A lobby robot's head nods on a servo, which this bracket holds above the neck; 500 a year. The datum is the neck's axis at the seat's surface. The seat offers a 29 mm spigot, four M4 screws on a 38 mm circle at 45° and a 4 mm dowel 19 mm behind the axis; leads come up through the middle. The nod axis runs across, 107 mm up and 15 mm forward. The servo's output face stands 24 mm to the side, body inward and tail down. It has M2.5 threads 18 and 40 mm below the axis, 27 mm apart, and a 26 mm horn that is already on when the servo goes in from above. The head's ear turns 6 mm outside that face. The bracket of the head's other bearing stands 48 mm inward of the face, with its foot under this one, and the top of that foot is the seat's surface; servo and horn together are 50 mm deep. The servo stalls at 1.6 N m, and a hand may push sideways with 30 N at the axis.

The servo arrives with its horn on, so a closed hole would not let it in. I end the bracket at the height of the nod axis. The 29 mm horn opening is then an open half circle, a fork into which the servo drops from above.

It is an angle in 3 mm 5052 aluminium, laser-cut and bent once. The sheet leaves 3 mm to the turning ear. The upright is 48 mm wide and steps 15 mm forward between 25 and 55 mm up, so the foot stays centred on the neck while the servo sits on its axis. A sideways 30 N bends it with 30 × 104 / 72 = 43 MPa, even if it takes all of it. The servo's torque acts in the sheet's plane and matters little.

The foot has a 29.3 mm hole for spigot and leads, four screw holes and one for the dowel, which carries the turning load.

The model, in build123d:

```python
"""Servo cheek."""

import math
from build123d import *

def sin(degrees):
    return math.sin(math.radians(degrees))


def cos(degrees):
    return math.cos(math.radians(degrees))


def grid(across, along, x=0, y=0):
    """The corners of a rectangle about x, y."""
    return [(x + i * across / 2, y + j * along / 2) for i in SIDES for j in (-1, 1)]


def bolt_circle(diameter, x=0):
    return [(x + diameter / 2 * cos(turn), diameter / 2 * sin(turn)) for turn in (45, 135, 225, 315)]


SIDES = (1, -1)
CLEAR = {2.5: 2.9, 3: 3.4, 4: 4.5, 5: 5.5, 6: 6.6, 8: 9}  # clearance holes, ISO 273 medium
HEAD_Z = 1436
YOKE_GAP = 48
YOKE_T = 3
YOKE_W = 48
YOKE_KNEE = (25, 55)
YOKE_R = 5
PITCH_Y = -15
HUB_L = 40
PLATE_T = 3
SPINDLE_FACE = 39
SPINDLE_PCD = 38
HUB_SPIGOT_D = 29
SERVO_SCREWS = grid(22, 27, x=29)
HORN_D = 26
DOWEL = (4, 12)
DOWEL_AT = (0, SPINDLE_PCD / 2)
DOWEL_CLEAR = 0.1
POST_TOP = 1247
NECK_Z = POST_TOP + PLATE_T


def drill(plane, points, diameter, depth=12):
    """Holes square to a plane, as deep to both sides of it."""
    with Locations(plane), Locations(*points):
        Cylinder(diameter / 2, 2 * depth, mode=Mode.SUBTRACT)


def bent(thickness, *corners):
    """The section of a bent sheet about its middle line; the inside radius is one thickness."""
    with BuildSketch() as section:
        with BuildLine():
            FilletPolyline(*corners, radius=1.5 * thickness)
        trace(line_width=thickness)
    return section.sketch.clean()


YOKE_H = HEAD_Z - NECK_Z - SPINDLE_FACE - HUB_L  # the nod axis above the seat, which is z = 0


def cheek(side, height):
    """One half of the head's yoke: an angle that stands on the seat, and steps forward (-y) to the nod axis."""
    x, y, (low, high) = side * (YOKE_GAP + YOKE_T) / 2, YOKE_W / 2, YOKE_KNEE
    with BuildPart() as angle:
        extrude(Plane.XZ * bent(YOKE_T, (side * (YOKE_T - YOKE_GAP / 2), YOKE_T / 2), (x, YOKE_T / 2), (x, low)), y, both=True)
        with BuildSketch(Plane.YZ.offset(x)) as upright:
            Polygon((-y, low), (y, low), (PITCH_Y + y, high), (PITCH_Y + y, height), (PITCH_Y - y, height), (PITCH_Y - y, high), align=None)
            fillet(upright.vertices().group_by(Axis.Y)[-1], YOKE_R)
        extrude(amount=YOKE_T / 2, both=True)
        drill(Plane.XY, [(0, 0)], HUB_SPIGOT_D + 0.3, 5)
        drill(Plane.XY, bolt_circle(SPINDLE_PCD), CLEAR[4], 5)
        drill(Plane.XY, [DOWEL_AT], DOWEL[0] + DOWEL_CLEAR, 5)
    return angle.part


with BuildPart() as part:
    add(cheek(1, YOKE_H))
    drill(Plane.YZ.offset(YOKE_GAP / 2), [(PITCH_Y, YOKE_H)], HORN_D + 3, YOKE_T)
    drill(Plane.YZ.offset(YOKE_GAP / 2), [(PITCH_Y + y, YOKE_H - down) for down, y in SERVO_SCREWS], CLEAR[2.5], YOKE_T)

result = part.part
```
